- Carries 32 A continuously from a socket's sleeve to a cable core, and is the core's terminal. Rise at the terminal: 50 K at most.
- Datum: the face of the plastic guide that stops the pin from being pulled forward.
- Forward: a 6.3 mm hole through the guide, then the socket's sleeve for a 6 mm pin. The tip must lie 51.5 mm from the datum.
- Rearward: a pocket 10.3 mm across, with its floor at 23.3 mm. The pin needs 0.3 mm of play lengthwise.
- Core: 2.5 to 6 mm², with a ferrule 18 mm long and up to about 4 mm across, entering from the rear on the axis.
- Two M4 x 8 screws clamp it from one side, 10 and 18.5 mm behind the datum.
- Push when plugging in: about 38 N.
- 600,000 a year.

Current and thread cutting both point to free-cutting brass. The 6 mm shank has 28.3 mm², so 32 A gives 1.1 A/mm².

I turn shank and barrel as one piece from 10 mm bar. About half the bar becomes chips, but no joint between the two can loosen or heat up. The step leaves a 2 mm shoulder to bear on the guide, and a 2 mm radius leads the tip into the sleeve.

The barrel is 23 mm long. Its 4.5 mm bore passes the ferrule and runs 17.5 mm deep at full width, plus the drill's point. That leaves 2.75 mm of wall for the M4 threads, almost four turns at 0.7 mm pitch. The screws have only 0.25 mm of bore beside them, so the core can't slip past. The screws can run in until 0.5 mm of the bore is left, which presses small cores against the far wall.

The model, in OpenSCAD:

```openscad
// Phase pin.

$fn = 96;

SHROUD_L = 45;
PHASE_D = 6;
PHASE_SETBACK = 1.5;
FLANGE_T = 3;
MOUTH_Z = FLANGE_T + SHROUD_L;
GUIDE_L = 5;
NOSE_R = 2;
// IEC 60309-1 pillar terminal for 2.5 to 6 mm2
SHOULDER = 2;
BARREL_L = 23;
WIRE_D = 4.5;
WIRE_L = 17.5;
EDGE = 0.4;
DRILL_POINT = 0.3 * WIRE_D;
SCREW_D = 4;
SCREW_ZS = [-10, -18.5];
TAP_PAST = 0.8;
eps = 0.01;

function pin_length(setback) = GUIDE_L + MOUTH_Z - setback;

// Points of a quarter arc, from its top to its outer side
function nose(x, y, radius) =
    [for (i = [0 : $fn / 4]) let (a = 90 - i * 360 / $fn)
        [x + radius * cos(a), y + radius * sin(a)]];

module pin(d, setback) {
    r = d / 2 + SHOULDER;
    tip = pin_length(setback);

    difference() {
        // Shank, and a barrel with a countersunk bore for the core
        rotate_extrude()
            polygon(concat(
                [[0, tip]],
                nose(d / 2 - NOSE_R, tip - NOSE_R, NOSE_R),
                [
                    [d / 2, 0],
                    [r - EDGE, 0],
                    [r, -EDGE],
                    [r, -BARREL_L],
                    [WIRE_D / 2 + EDGE, -BARREL_L],
                    [WIRE_D / 2, EDGE - BARREL_L],
                    [WIRE_D / 2, WIRE_L - BARREL_L],
                    [0, WIRE_L + DRILL_POINT - BARREL_L]
                ]
            ));

        // Two tapped holes; the screws all but fill the bore's width, so the core can't slip past them
        for (z = SCREW_ZS)
            translate([-TAP_PAST, 0, z])
                rotate([0, 90, 0])
                    cylinder(d = SCREW_D, h = r + TAP_PAST + eps);
    }
}

pin(PHASE_D, PHASE_SETBACK);
```
